Two driven rollers of the sheet separator are steel tubes, 600 mm long. Each needs a journal at its undriven end: 240 a year, the same part for both.

All lengths count outward from the tube's end. The tube is bored to 66 mm, 30 mm deep. The weaker of the two, in S235, has only 3 mm of wall there. The side plate lies from 60 to 70 mm and has a 36 mm hole. On its outside sits a flange bearing unit of size 204. Its inner ring has 20 mm bore, reaches from 72.3 to 103.3 mm and is locked with its own set screw.

The rollers turn at up to 212 rpm. Nip pressure and web pull together come to 900 N at most on one roller, half of it at this end. The journal also has to locate the roller endways against the ring.

Nothing is driven at this end, so the stub only carries load and needs no key. It is turned from C45 in one piece: a plug, a neck and a journal.

The plug fills the 30 mm bore and is 66.05 mm across. That 0.05 mm of interference stretches the thin tube by at most 0.05/66 × 210,000 = 159 MPa. With 0.08 mm it could reach 255 MPa, past the yield point of S235.

The 25 mm neck passes the plate's hole with 5.5 mm all round. Its root at the plug is the most stressed section: 450 N acts at the ring's middle, 88 mm away, which gives 40 N m and 26 MPa. That is low for a shaft that bends once a turn.

At 72.3 mm the neck steps down to the 20 mm journal, and this step bears on the inner ring. The journal ends 2.7 mm beyond the ring, so the ring is carried over its full length.

The model, in build123d:

```python
"""Idle stub. z counts outward from the roller's middle, so the tube's end is at z = 300."""

import math
from build123d import *

X, Y, Z = Vector(1, 0, 0), Vector(0, 1, 0), Vector(0, 0, 1)
NEAR, FAR = SIDES = (-1, 1)
CUT = Mode.SUBTRACT


def polar(radius, degrees, centre=(0, 0)):
    return centre[0] + radius * math.cos(math.radians(degrees)), centre[1] + radius * math.sin(math.radians(degrees))


PRESS = 0.05
KEYS = {14: (5, 5, 3), 15: (5, 5, 3), 16: (5, 5, 3), 20: (6, 6, 3.5), 25: (8, 7, 4), 35: (10, 8, 5), 55: (16, 10, 6)}  # DIN 6885: width, height, depth in the shaft
IN, PLATE = 360, 10  # the side plates' inner faces from the middle; their thickness
OUT = IN + PLATE
FLANGE_RING = (2.3, 33.3)
JOURNAL_Y, JOURNAL_END = OUT + FLANGE_RING[0], OUT + 36  # shoulder and end of a 20 mm journal
FACE = 600
MAIN_CHAIN_Y = BURST_CHAIN_Y = 416
PULL_BORE = 66
PLANES = {"x": Plane.YZ, "y": Plane.XZ, "z": Plane.XY}  # sketches are in (y, z), (x, z) and (x, y)
AXES = {"x": X, "y": Y, "z": Z}


def outline(corners):
    """A sketch inside corners (u, v) or (u, v, radius)."""
    points, turns, edges = [Vector(*c[:2]) for c in corners], [], []
    for k, (point, corner) in enumerate(zip(points, corners)):
        radius = corner[2] if len(corner) > 2 else 0
        if not radius:
            turns.append([point])
            continue
        back, ahead = (points[k - 1] - point).normalized(), (points[(k + 1) % len(points)] - point).normalized()
        half = math.acos(back.dot(ahead)) / 2
        reach, rise = radius / math.tan(half), radius / math.sin(half) - radius
        turns.append([point + back * reach, point + (back + ahead).normalized() * rise, point + ahead * reach])
    for turn, following in zip(turns, turns[1:] + turns[:1]):
        if len(turn) == 3:
            edges.append(Edge.make_three_point_arc(*turn))
        if (following[0] - turn[-1]).length > 1e-6:
            edges.append(Edge.make_line(turn[-1], following[0]))
    return Face(Wire(edges))


def wraps(circles):
    """For circles (u, v, radius) taken anticlockwise: the angles at which a band round them meets and leaves each."""
    leaves = []
    for a, b in zip(circles, circles[1:] + circles[:1]):
        leaves.append(math.degrees(math.atan2(b[1] - a[1], b[0] - a[0]) - math.acos(round((a[2] - b[2]) / math.dist(a[:2], b[:2]), 14))))
    return [(leaves[k - 1], leaves[k - 1] + (leave - leaves[k - 1]) % 360) for k, leave in enumerate(leaves)]


def link(*circles):
    """A sketch round circles (u, v, radius), taken anticlockwise."""
    arcs = [[polar(c[2], angle, c) for angle in (a, (a + b) / 2, b)] for c, (a, b) in zip(circles, wraps(circles))]
    edges = []
    for arc, following in zip(arcs, arcs[1:] + arcs[:1]):
        edges.append(Edge.make_three_point_arc(*arc))
        if math.dist(arc[-1], following[0]) > 1e-6:
            edges.append(Edge.make_line(arc[-1], following[0]))
    return Face(Wire(edges))


def slab(sketch, axis, span, mode=Mode.ADD):
    """Extrudes a sketch along an axis, over span."""
    extrude(Pos(AXES[axis] * min(span)) * (PLANES[axis] * sketch), amount=abs(span[1] - span[0]), dir=AXES[axis], mode=mode)


def turned(profile, mode=Mode.ADD):
    """Revolves corners (radius, z) about z."""
    revolve(Plane.XZ * outline(profile), Axis.Z, mode=mode)


def stepped(start, steps, bore=0, edge=0.5):
    """A shaft or bush along z from start: steps are (diameter, z at which it ends); both ends are chamfered."""
    profile, z = [], start
    for d, end in steps:
        profile += [(d / 2, z), (d / 2, end)]
        z = end
    foot, head = profile[0][0], profile[-1][0]
    if edge:
        profile = [(foot - edge, start), (foot, start + edge), *profile[1:-1], (head, z - edge), (head - edge, z)]
    turned([(bore / 2, start), *profile, (bore / 2, z)])


def key_seat(d, middle, length):
    """A closed keyway on the +x side of a shaft along z."""
    width, _, depth = KEYS[d]
    slab(link((0, middle - (length - width) / 2, width / 2), (0, middle + (length - width) / 2, width / 2)), "x", (d / 2 - depth, d / 2 + 1), CUT)


def stub_steps(end):
    stepped(FACE / 2 - 30, [(PULL_BORE + PRESS, FACE / 2), (25, JOURNAL_Y), (20, end)])


side = NEAR

with BuildPart() as stub:
    stub_steps(JOURNAL_END if side == NEAR else BURST_CHAIN_Y + 27)
    if side == FAR:
        key_seat(20, BURST_CHAIN_Y + 10, 25)

result = stub.part
```
